- Narrows the open mouth round a robot's rolling forearm joint, so that spatter and grit do not fall in. The drive behind has its own seal.
- Datum: the front face of the fixed barrel, and the joint's axis.
- Barrel: 180 mm outside, mouth bored to 150 mm, four M4 threads on a 163 mm circle at 45°.
- The forearm's hub, 132 mm in diameter with a painted as-cast surface, turns in the mouth by ±150°. It must never rub.
- From 35 mm ahead of the face, the forearm grows wider than the barrel's mouth.
- No load.
- 400 a year.

This is a plain ring with one accurate fit, so it is turned from 6061 tube. A casting would need the same turning afterwards.

The bore is 135 mm, which leaves 1.5 mm all round the hub. The hub's surface is cast and painted, so a closer gap could rub. A spigot of 149.8 mm, 3 mm long, centres the ring in the 150 mm mouth and keeps that gap even.

Outside, the ring matches the barrel's 180 mm for 12 mm, then tapers to 170 mm at 17 mm. That stays well short of the widening forearm. Four M4 × 16 screws bear 8 mm above the joint in counterbores, so no head stands out beside the moving arm. The ring is painted.

The model, in OpenSCAD:

```openscad
// Nose ring.

$fn = 96;

eps = 0.01;
LEAD = 0.5;  // lead-in chamfer of bores and spigots

// M4 socket screws
SCREW_HOLE = 4.5;
SCREW_WIDE = 8.5;  // counterbore
SCREW_GRIP = 8;    // what they clamp
SCREW_SINK = 10;
SCREW_CIRCLE = 163;
SCREW_COUNT = 4;

J4_GEAR_OUTER = 147;  // hollow strain wave, size 32
BARREL_FRONT = 233;
BARREL_R = 90;
NOSE_X = 250;
MOUTH_D = J4_GEAR_OUTER + 3;
HUB_R = 66;

bore_r = HUB_R + 1.5;
spigot_r = MOUTH_D / 2 - 0.1;
spigot = 3;
height = NOSE_X - BARREL_FRONT;

NOSE_RING = [
    [bore_r, -spigot],
    [spigot_r - LEAD, -spigot],
    [spigot_r, -spigot + LEAD],
    [spigot_r, 0],
    [BARREL_R, 0],
    [BARREL_R, 12],
    [BARREL_R - 5, height],
    [bore_r + LEAD, height],
    [bore_r, height - LEAD]
];

// Clearance hole with its counterbore; the screw's head bears at z = 0.
module clearance() {
    translate([0, 0, -SCREW_GRIP - eps])
        cylinder(d = SCREW_HOLE, h = SCREW_GRIP + 2 * eps);
    cylinder(d = SCREW_WIDE, h = SCREW_SINK);
}

difference() {
    rotate_extrude($fn = 360)
        polygon(NOSE_RING);

    for (k = [0 : SCREW_COUNT - 1])
        rotate([0, 0, 45 + 360 * k / SCREW_COUNT])
            translate([SCREW_CIRCLE / 2, 0, SCREW_GRIP])
                clearance();
}
```
